A finger grip is wanted for the metal tab that sets the air supply of a charcoal grill. From the shoulder where the grip's foot rests, the tab's tongue stands up 13 mm; it is 6 mm wide and 1.2 mm thick, with a 0.7 mm barb on each edge 5 mm up, tapering to 4.6 mm at the tip. The user pushes it sideways with a few newtons, often in a glove, and it must neither slip off nor need glue. On the lower body the tab may reach about 240 °C. Each grill has two, which makes 40,000 a year.

At 240 °C most soft plastics melt or char, so I choose silicone, in a heat-stabilised grade good to 300 °C. It also stretches over the barbs. It slows the heat but does not keep the finger safe: the 1 to 5 mm of silicone over the metal brings heat out faster than the air takes it away, so near the foot the outside settles at about 200 °C, which burns a bare finger. The grill's instructions must therefore call for a heat-resistant glove whenever the air is set on a hot grill.

The slot has the shape of the tongue, with a pocket for each barb, so the grip snaps on and holds without glue. It is compression moulded over a barbed core and stripped off it, which only a soft material allows.

Outside it is a plain cone, 10.5 mm thick at the foot, 8.5 mm at the top and 18 mm long, with a well-rounded tip. The taper helps it out of the mould. The thinnest wall, beside the barbs, is about 1.2 mm, and 5 mm of solid silicone lies above the end of the metal, where the finger pushes most.

The model, in CadQuery:

```python
"""Tab grip."""

import cadquery as cq

DISC_T = 1.2
GRIP_D, GRIP_TIP_D, GRIP_L = 10.5, 8.5, 18
TONGUE_W, TONGUE_H, BARB, BARB_Z = 6, 13, 0.7, 5  # a barb on each edge snaps into a pocket of the grip
TONGUE = [(TONGUE_W / 2, 0), (TONGUE_W / 2, BARB_Z), (TONGUE_W / 2 + BARB, BARB_Z), (TONGUE_W / 2 - BARB, TONGUE_H)]  # y, z


def both_sides(half):
    return half + [(-y, z) for y, z in reversed(half)]


core = cq.Workplane("YZ").polyline(both_sides(TONGUE)).close().extrude(DISC_T / 2, both=True)

grip = (
    cq.Workplane("XZ")
    .polyline([(0, 0), (GRIP_D / 2, 0), (GRIP_TIP_D / 2, GRIP_L), (0, GRIP_L)])
    .close()
    .revolve(360, (0, 0), (0, 1))
    .faces(">Z")
    .edges()
    .fillet(GRIP_TIP_D / 2 - 0.5)
    .cut(core)
)

result = grip
```
